We need a ring to close the gap between a steam steriliser's chamber rim and the sheet-metal deck round it, so that spilled water stays out of the cabinet. It also props the deck's inner edge.

Heights are from the top of the header plate, on which the ring can stand:
- Rim: 410 mm diameter, upright to 19 mm, top at 20 mm.
- Deck: 1.2 mm sheet, underside at 12.8 mm, with a 415 mm hole on the rim's axis.

The ring goes over the rim first. The deck then comes down over it blind, as part of the whole cabinet, which has 1 mm of play at front and back and 0.5 mm at each side. Two neighbouring seals begin 219 mm from the rim's axis, and the lid closes just above the rim, so stay below the rim's top.

The rim reaches 134 °C every cycle and gets wet. 600 a year.

The rim at 134 °C decides the material: silicone, compression-moulded in one piece.

The gap between rim and deck is 2.5 mm. I make the neck 3 mm thick, which becomes 2.97 mm when the ring is stretched on the rim, so with the deck on centre it is squeezed by 0.47 mm, about 16 %, and seals on both sides. The cabinet's play can leave the deck 1.1 mm off. The gap is then 3.6 mm on one side, and water gets in through a slit of 0.6 mm. So once the cabinet is down, it must be shifted until the neck is tight against the deck's edge all round, and only then screwed to the base. The bore is 402 mm, to grip the 410 mm rim and stay put while the cabinet comes down. A silicone moulding of this size varies by 0.5 % or more, about 2 mm, so with a bore of 409.5 mm, only 0.12 % of stretch, some rings would sit loose. At 402 mm the ring stretches by 2 %, which takes only 1 % off the section.

Below the neck the ring is 6 mm wide and 12.8 mm high, the space from header to deck. That leaves a shoulder 3 mm wide under the deck's edge, which props the thin sheet beside its large hole. The stretch lowers the shoulder by 0.1 mm, so the sheet gives by that much before it rests.

The neck passes through the deck and ends 4 mm above it. Over those 4 mm it tapers from 3 mm thick at the deck's top, 14 mm above the header, to 1 mm thick at 18 mm, which stays 2 mm below the rim's top. Its tip has 206 mm radius on the rim and the deck's hole has 207.5 mm, which gives 1.5 mm of lead. The cabinet's play lets the deck come down 1.1 mm off, so its edge still finds the taper. If the neck tapered by only 0.8 mm, the lead would be 0.3 mm, and the edge could land on the neck's flat top and fold the rubber down.

The model, in OpenSCAD, shows the ring as moulded, before the rim stretches it:

```openscad
// Rim seal.

$fn = 360;

DECK = 735;
SKIN = 1.2;
RIM_GAP = 2.5;
DECK_SEAL_W = 6;
DECK_SEAL_FIT = 0.25;
RIM_R = 205;
RIM_STRETCH = 4;  // on the radius, 2 %, to grip the rim
TIP_T = 1;  // the neck's top, thin enough to enter a deck that comes down off centre
TAPER_H = 4;
HEADER_TOP = DECK - 14;

bore = RIM_R - RIM_STRETCH;
neck = bore + RIM_GAP + 2 * DECK_SEAL_FIT;
h = DECK - SKIN - HEADER_TOP;

module seal() {
    rotate_extrude()
        polygon([
            [bore, 0],
            [bore + DECK_SEAL_W, 0],
            [bore + DECK_SEAL_W, h],
            [neck, h],
            [neck, h + SKIN],
            [bore + TIP_T, h + SKIN + TAPER_H],
            [bore, h + SKIN + TAPER_H]
        ]);
}

seal();
```
